- Plain display lens for the left eye of a wire eyeglass frame. An optician later replaces it with a prescription lens.
- Sits in a steel rim, 1.8 mm deep from front to back and 0.9 mm thick, with a 110° V groove, 0.5 mm deep, its apex 0.6 mm behind the rim's front. The groove's apex runs 0.09 mm outside an outline of 50 × 44 mm.
- That outline, from its centre: widest 5 mm up; side radii 15 mm above that line and 31 mm below; lowest point 0.8 mm toward the temple.
- The groove follows a sphere of 130 mm radius.
- The rim is closed by a screw until its lock is solid. The lens must then be gripped, with no more than about 100 N of hoop tension.
- Clear, with no power and no impact rating. The pair may weigh 8 g.
- 20,000 a year.

With no power and no impact rating to meet, clear acrylic is enough. It is injection moulded in a polished tool, in an even 1.5 mm wall on the 130 mm sphere. At about 1,750 mm² that is 3.1 g, or 6.2 g a pair.

The edge carries the groove's own 110° V, with the tip cut to a 0.3 mm land so that the flanks bear and the tip stays clear. A land this wide would just touch 0.105 mm inside the apex. It is set at 0.09 mm, so the lens is 0.015 mm over size all round, and lens and rim share that as about 60 N of hoop tension. Moulding scatter can exceed 0.015 mm, so a small lens may have slight play, though the groove still holds it. Such a lens misses the grip asked for, and one 0.025 mm over size already reaches 100 N. The lenses must therefore be sorted with a circumference gauge: a loose one, more than 0.09 mm shorter round the edge than drawn, gets a strip of lens liner in the groove, and one more than 0.06 mm longer than drawn is rejected.

A flat takes 0.2 mm off the bottom edge. The gate sits there, and its stub stays off the groove.

CAD program (CadQuery, mm):

```python
"""Left lens."""

from math import asin, atan2, cos, degrees, pi, radians, sin, tan
import cadquery as cq

LENS_W = 50
LENS_H = 44
LENS_WAIST, LENS_SHIFT = 5, 0.8  # widest above the middle, lowest outside it
LENS_SIDE_R = 15, 31  # above and below the waist
LENS_CURVE, LENS_T = 130, 1.5
BEVEL, BEVEL_LAND = 110, 0.3  # the optician's standard V bevel, and the rim's groove for it
LENS_GRIP = 0.015  # the lens is so much over size all round: the rim screw draws the last tenth, until the lock is shut
GATE_FLAT = 0.2  # keeps the stub of the lens's gate off the groove
RIM_T = 0.9
GROOVE_DEPTH, GROOVE_AT = 0.5, 0.3  # the apex lies a third of the rim's depth behind its front
RIM_LEAN = 11  # the wire leans with the lens's curve; groove and bevel stand square to the lens's axis
CLEAR = 8  # how far a cut runs on into the air


def oval(width, height, waist, side_radii, shift=0):
    """Eight tangent arcs, anticlockwise from the waist's right end, each by three points."""
    arcs = []
    for across, up in ((1, 1), (-1, 1), (-1, -1), (1, -1)):
        pole, r = (0, side_radii[0]) if up > 0 else (shift, side_radii[1])
        a, b = width / 2 - across * pole, height / 2 - up * waist
        pole_r = ((a - r) ** 2 + b**2 - r**2) / (2 * (b - r))
        turn = atan2(abs(pole_r - b), abs(a - r))
        points = [(a - r + r * cos(t), r * sin(t)) for t in (0, turn / 2, turn)]
        points += [(pole_r * cos(t), b - pole_r + pole_r * sin(t)) for t in (turn / 2 + pi / 4, pi / 2)]
        points = [(pole + across * u, waist + up * v) for u, v in points][:: across * up]
        arcs += [points[:3], points[2:]]
    return arcs


def on_lens(x, y):
    """A point of the flat outline, laid on the lens's sphere so that arcs stay tangent arcs."""
    keep_width = 1 + (LENS_W / 4 / LENS_CURVE) ** 2
    ray = cq.Vector(2 * LENS_CURVE, keep_width * x, keep_width * y)
    return ray * (2 * LENS_CURVE / ray.Length) ** 2 + LENS_CENTRE * 2


def rim_at(arc):
    """The rim's section at the arc's start: x toward the lens's front, y outward from its edge, z along the wire."""
    start = arc.startPoint()
    return cq.Plane(origin=start, xDir=(start - LENS_CENTRE).normalized(), normal=arc.tangentAt(0))


LENS_CENTRE = cq.Vector(-LENS_CURVE, 0, 0)
BEVEL_SLOPE = tan(radians(90 - BEVEL / 2))
GROOVE = cq.Location((GROOVE_AT, GROOVE_DEPTH - RIM_T, 0), (0, 0, 1), -RIM_LEAN)
LAND = GROOVE * cq.Location((0, LENS_GRIP - BEVEL_LAND / 2 * BEVEL_SLOPE, 0))
RIM_OVER = -(cq.Location((0, 0, 0), (0, 0, 1), RIM_LEAN) * LAND).toTuple()[0][1]
EYE = [cq.Edge.makeThreePointArc(*(on_lens(x, y) for x, y in arc))
       for arc in oval(LENS_W + 2 * RIM_OVER, LENS_H + 2 * RIM_OVER, LENS_WAIST, [r + RIM_OVER for r in LENS_SIDE_R], LENS_SHIFT)]


def wind(profile, arcs):
    """A profile carried round the eye, arc by arc."""
    ring = cq.Workplane()
    for arc in arcs:
        plane = rim_at(arc)
        centre = arc.arcCenter()
        axis = arc.tangentAt(0).cross((centre - arc.startPoint()).normalized())
        start, end = (plane.toLocalCoords(p) for p in (centre, centre + axis))
        ring = ring.union(
            cq.Workplane(plane)
            .polyline(profile)
            .close()
            .revolve(degrees(arc.Length() / arc.radius()), (start.x, start.y), (end.x, end.y))
        )
    return ring


def make_left_lens():
    flank = [(BEVEL_LAND / 2, 0), (LENS_T, (BEVEL_LAND / 2 - LENS_T) * BEVEL_SLOPE)]
    edge = [(LAND * cq.Location((x, y, 0))).toTuple()[0][:2] for x, y in [(-x, y) for x, y in flank[::-1]] + flank]
    bevel = wind(edge + [(LENS_T, CLEAR), (-LENS_T, CLEAR)], EYE)

    reach = (LENS_W + CLEAR) / 2
    front, back = (
        [(r * cos(t) - LENS_CURVE, r * sin(t)) for t in (0, asin(reach / r) / 2, asin(reach / r))]
        for r in (LENS_CURVE + LENS_T / 2, LENS_CURVE - LENS_T / 2)
    )
    blank = (
        cq.Workplane("XY")
        .moveTo(*front[0])
        .threePointArc(front[1], front[2])
        .lineTo(*back[2])
        .threePointArc(back[1], back[0])
        .close()
        .revolve(360, (0, 0), (1, 0))
    )
    gate = cq.Workplane("XY", origin=(0, 0, GATE_FLAT - LENS_H / 2)).rect(LENS_W, LENS_W).extrude(-CLEAR)
    return blank.cut(bevel).cut(gate)


result = make_left_lens()
```
